- Carries four driven wheels at one end of a pallet shuttle, and moves up and down by 35 mm.
- Datum, seen from outside: x to the right from the middle, heights from the rail head with the part down.
- Wheel bearing housings: 72 mm bodies at x = ±235 and ±368.35, height 57.5. Each wheel carries 2.4 kN.
- Drive shaft housing: 54 mm body at x = −141, height 80.5. It is turned to tension a chain and then locked.
- Chain idler: its M8 screw at x = +160 slides between heights 68 and 93.
- Supports behind it: two blocks 44 mm wide at x = ±307.5, with M8 threads 11 mm to either side, at heights 49.5 and 66.
- A fixed deck lies above, at height 158.5.
- 200 a year.

Five bearing housings linked by chains have to stay parallel and at the right centres. One 20 mm S355 plate does that: the laser cuts the outline, then all the seats are bored in one set-up.

The plate is a straight band 58 mm high with round lobes where seats need more room. The wheel lobes have a 46 mm radius, which leaves 10 mm of steel round each 72 mm bore. The lobe for the drive shaft leaves 12 mm. It tops out at 119.5, or 154.5 when raised, under the deck at 158.5.

The support blocks stand between the wheels of each pair, so the band bends little: 2.4 kN × 72.5 mm = 174 N m, about 16 MPa in the full band and roughly 30 MPa across the screw holes.

A threaded hole from above takes the set screw that locks the drive shaft's housing. The support screws are sunk 9 mm. Two windows in the middle save about 0.8 kg.

The part in FreeCAD (millimetres):

```python
"""Rear carrier. y is the height from 7 mm below the rail head, z points outward from the inner face."""

import math
import FreeCAD as App
import Part
from FreeCAD import Vector

WHEEL_D = 115
FLANGE_D = 129
AXLE_Z = FLANGE_D / 2
RAIL_Z = AXLE_Z - WHEEL_D / 2
CHAIN_PITCH = 9.525
INNER_X = 235
TANDEM = 14 * CHAIN_PITCH
OUTER_X = INNER_X + TANDEM
BAR_X = 307.5
HOUSING_D = 72
ECCENTRIC_D = 54
ECCENTRIC_THROW = 2
ECCENTRIC_LOBE_R = 39
LEAD_IN = 0.5
PLATE_T = 20
LOBE_R = 46
WHEEL_STROKE = 35
NOSE_SCREW_X = 11
NOSE_SCREW_Z = (56.5, 73)
CARRIER_LOW, CARRIER_TOP = RAIL_Z + 40, RAIL_Z + 98
GEAR_X = 143
CROSS_Z = 105
JACK_Z = CROSS_Z - WHEEL_STROKE / 2
CROSS_IDLER, CROSS_IDLER_WAY = (-160, 98), (75, 100)  # on a new chain, and the ends of its slot
CLEARANCE = {3: 3.4, 4: 4.5, 5: 5.5, 6: 6.6, 8: 9, 10: 11}
HEAD = {3: 5.5, 4: 7, 5: 8.5, 6: 10, 8: 13, 10: 16}
Y = Vector(0, 1, 0)
Z = Vector(0, 0, 1)
BOTH = (-1, 1)


def window(part, x0, x1, y0, y1, radius):
    box = Part.makeBox(abs(x1 - x0), abs(y1 - y0), PLATE_T, Vector(min(x0, x1), min(y0, y1), 0))
    corners = [e for e in box.Edges if e.BoundBox.ZLength > PLATE_T / 2]
    return part.cut(box.makeFillet(radius, corners))


def drill(part, places, d, depth, out=Z):
    for p in places:
        part = part.cut(Part.makeCylinder(d / 2, depth, p, out * -1))
    return part


def counterbore(part, places, size, depth, sunk):
    part = drill(part, places, CLEARANCE[size], depth)
    return drill(part, places, math.ceil(HEAD[size] + 1.5), sunk)


def seat(part, places, d, depth):
    """A bore with a lead-in."""
    part = drill(part, places, d, depth)
    for p in places:
        part = part.cut(Part.makeCone(d / 2, d / 2 + LEAD_IN, LEAD_IN, p - Z * LEAD_IN))
    return part


def lobe(x, y, radius):
    """A round lobe, its seam towards the middle of the plate."""
    centre = Vector(x, y, 0)
    disc = Part.makeCylinder(radius, PLATE_T, centre)
    if x > 0:
        disc.rotate(centre, Z, 180)
    return disc


def lobe_roots(part):
    """The corners where round lobes meet a plate's straight edges."""
    return [
        e for e in part.Edges
        if e.BoundBox.ZLength > PLATE_T / 2
        and min(abs(e.CenterOfMass.y - y) for y in (CARRIER_LOW, CARRIER_TOP)) < 0.01
    ]


QUARTERS = [(s, e) for s in BOTH for e in BOTH]  # signs: side of the support block, side of the screw on it


def idler_slot(part, x, way):
    r = CLEARANCE[8] / 2
    low, top = way
    a, b = Vector(x + r, low, 0), Vector(x + r, top, 0)
    c, d = Vector(x - r, top, 0), Vector(x - r, low, 0)
    wire = Part.Wire([
        Part.LineSegment(a, b).toShape(),
        Part.Arc(b, Vector(x, top + r, 0), c).toShape(),
        Part.LineSegment(c, d).toShape(),
        Part.Arc(d, Vector(x, low - r, 0), a).toShape(),
    ])
    return part.cut(Part.Face(wire).extrude(Z * PLATE_T))


way = -1

axles, jack = [(s * x, AXLE_Z) for s in BOTH for x in (INNER_X, OUTER_X)], (way * (GEAR_X - ECCENTRIC_THROW), JACK_Z)
idler = (way * CROSS_IDLER[0], CROSS_IDLER_WAY[1])

beam = Part.makeBox(2 * OUTER_X, CARRIER_TOP - CARRIER_LOW, PLATE_T, Vector(-OUTER_X, CARRIER_LOW, 0))
lobes = [lobe(*p, LOBE_R) for p in axles] + [lobe(*jack, ECCENTRIC_LOBE_R), lobe(*idler, 16)]
beam = beam.multiFuse(lobes).removeSplitter()
beam = beam.makeFillet(8, lobe_roots(beam))
beam = idler_slot(beam, idler[0], CROSS_IDLER_WAY)
beam = window(beam, way * -108, way * -18, 61, 91, 12)
beam = window(beam, way * 2, way * 92, 61, 91, 12)
beam = seat(beam, [Vector(*p, PLATE_T) for p in axles], HOUSING_D, PLATE_T)
beam = seat(beam, [Vector(*jack, PLATE_T)], ECCENTRIC_D, PLATE_T)
# starts 1 mm above the lobe
beam = drill(beam, [Vector(jack[0], JACK_Z + ECCENTRIC_LOBE_R + 1, PLATE_T / 2)], 6, ECCENTRIC_LOBE_R + 1, Y)
beam = counterbore(beam, [Vector(s * BAR_X + e * NOSE_SCREW_X, z, PLATE_T) for s, e in QUARTERS for z in NOSE_SCREW_Z], 8, PLATE_T, 9)

result = beam
Part.show(result)
```
